A robot's driven wheel hangs on a rocking link; this is the link's body. Origin at the middle of the axle's upper flat, X forward, Z up, mm. The same piece should serve left and right.

- Axle: 15 diameter along Y, with flats 12 apart and 32 long. A block below clamps it with two M6 screws at x ±15.
- Pivot at x 100, z 18: two bushes, 18 outside and 11 deep, with 1 mm flanges. The pin's journal is 32.5 long and needs 0.5 end play.
- An arm lies on top at z 33, held by M8 screws at x 36 and 82.
- A fixed plate lies below from x 76 on, its top at z -2. The link swings 6 degrees each way.
- Tyre load 120 N, 60 outboard of the middle; wheel torque up to 9 N m; about three times the load on sills.
- 4,000 a year.

The journal sets the width: 32.5 less two flanges and 0.5 of play leaves 30 mm. I saw the body from aluminium flat bar and mill only the axle's seat and the relief. At 4,000 a year that beats a casting, which would need the same machining.

The body is 137 long and 33 high. Round the 18 mm bore, 6 mm of metal remain above, below and ahead. The bush middles are 19 apart, so the outboard tyre puts a couple of 120 x 60 / 19 = 380 N on them, besides their share of the weight.

The foot over the axle is 44 mm long. Ahead of it the underside is cut 3 mm higher. Without that relief, the body would touch the plate at x 76 when it swings down by 6 degrees; with it, about 2.4 mm stay free.

The torque bears on the axle's flats, which are 9 wide, so the clamp must press with at least 9,000 / 9 = 1,000 N. At that limit the force sits at the flat's edge, 4.5 off the middle, and the nearer of the two screws, 30 apart, takes 1,000 x 19.5 / 30 = 650 N. A tightened M6 screw holds several times that. All threads are 16 deep. The holes lie on the middle plane, so one piece fits both sides.

The part in build123d (millimetres):

```python
"""Wheel carrier. The origin is the middle of the axle's seat."""

import math
from build123d import *

COVE = 1  # default radius of the corners that swept() rounds; none here
PITCH = {2: 0.4, 3: 0.5, 4: 0.7, 5: 0.8, 6: 1, 8: 1.25}  # ISO 261 coarse threads
END_THREAD = 16  # tapped depth of all threads
WHEEL_D = 140
AXLE_FLATS = 12
CASTER_H = 109
PIVOT_X = 100
PIVOT_Z = 94
CARRIER, CARRIER_LEG, CARRIER_RELIEF = (137, 30, 35), 44, 3
CARRIER_X = (CARRIER[0] - CARRIER_LEG) / 2
CARRIER_Z = (WHEEL_D + AXLE_FLATS) / 2
CARRIER_TOP = CASTER_H - CARRIER_Z
BUSH_D = 18
LEAD_IN = 0.5
CLAMP_SCREW_X = 15
ARM_SCREW_X = (36, 82)
ON_FLOOR = (Align.CENTER, Align.CENTER, Align.MIN)
CUT = Mode.SUBTRACT


def slope(length, angle):
    return length * math.tan(math.radians(angle))


def swept(points, half=180, coves=(), cove=COVE):
    """A section of (radius, height) points turned about Z, half degrees to each side of X; coves numbers the corners that are rounded."""
    with BuildPart() as ring:
        with BuildSketch(Plane.XZ.rotated((0, 0, -half))) as section:
            Polygon(*points, align=None)
            for k in coves:
                fillet(section.vertices().sort_by_distance((*points[k], 0))[0], cove)
        revolve(axis=Axis.Z, revolution_arc=2 * half)
    return ring.part


SIDES = {"left": 1, "right": -1}


def in_line(xs):
    return [(x, 0) for x in xs]


CLAMP_SPOTS = in_line((CLAMP_SCREW_X, -CLAMP_SCREW_X))


def blind_thread(m):
    """A tapped hole from z = 0 downward, with its deeper drilling."""
    core, deep = round(m - PITCH[m] + 0.01, 1) / 2, END_THREAD + 4
    return swept([(0, 0), (m / 2, 0), (m / 2, -END_THREAD), (core, -END_THREAD), (core, -deep), (0, -deep - slope(core, 20))])


def pivot_bore(d, wide, z):
    """A bore across the open part, with a lead-in at each end."""
    with Locations(*[Plane((PIVOT_X, side * wide / 2, z), z_dir=(0, side, 0)) for side in SIDES.values()]):
        CounterSinkHole(d / 2, d / 2 + LEAD_IN, counter_sink_angle=90)


def block(size, at=(0, 0, 0), mode=Mode.ADD):
    """A box that stands on a point of the open part."""
    with Locations(at):
        Box(*size, align=ON_FLOOR, mode=mode)


with BuildPart() as carrier:
    block((*CARRIER[:2], CARRIER_TOP), (CARRIER_X, 0, 0))
    block((*CARRIER[:2], CARRIER_RELIEF), (CARRIER_X + CARRIER_LEG, 0, 0), CUT)  # room to swing over the fixed plate
    pivot_bore(BUSH_D, CARRIER[1], PIVOT_Z - CARRIER_Z)
    add([Pos(spot) * Rot(180, 0, 0) * blind_thread(6) for spot in CLAMP_SPOTS], mode=CUT)
    add([Pos(x, 0, CARRIER_TOP) * blind_thread(8) for x in ARM_SCREW_X], mode=CUT)

result = carrier.part
```
